The load deck of a 1:12 vehicle has a railing each side, with uprights and handrail of brass rod. We need its middle bar, which stops small loads from sliding out underneath the handrail. It fills the space between two uprights, each 2.5 mm thick and 77 mm apart between centres, and sits 14 mm below the handrail's centre line. A load of 0.5 kg may lean on the middle of one bar, so take 5 N sideways. It should look lighter than the handrail. Outdoors, painted with the rest of the railing. There are four on each vehicle: 100 a year.

The space between the uprights is 77 - 2.5 = 74.5 mm, so the bar is a straight piece of rod of that length with plain square ends. It is brass, and solders to the uprights without brackets.

The free choice is the thickness. I take 2 mm. It looks lighter than the 2.5 mm uprights, and it also joins better: a square end against a round upright leaves a gap of only 0.5 mm at the bar's sides, which solder fills. A bar as thick as the upright would leave 1.25 mm there.

Strength allows it. Taken as simply supported, 5 N in the middle gives 5 x 74.5 / 4 = 93 N mm and 119 MPa, with about half a millimetre of bend. Half-hard brass stands that, and soft solder does not anneal it.

The part in CadQuery (millimetres):

```python
"""Rail bar."""

import cadquery as cq

RAIL_D = 2.5
RAIL_BAR_D = 2
RAIL_XS = (-184, -107, -30)

RAIL_BAR_L = RAIL_XS[1] - RAIL_XS[0] - RAIL_D

result = cq.Workplane("XY").circle(RAIL_BAR_D / 2).extrude(RAIL_BAR_L)
```
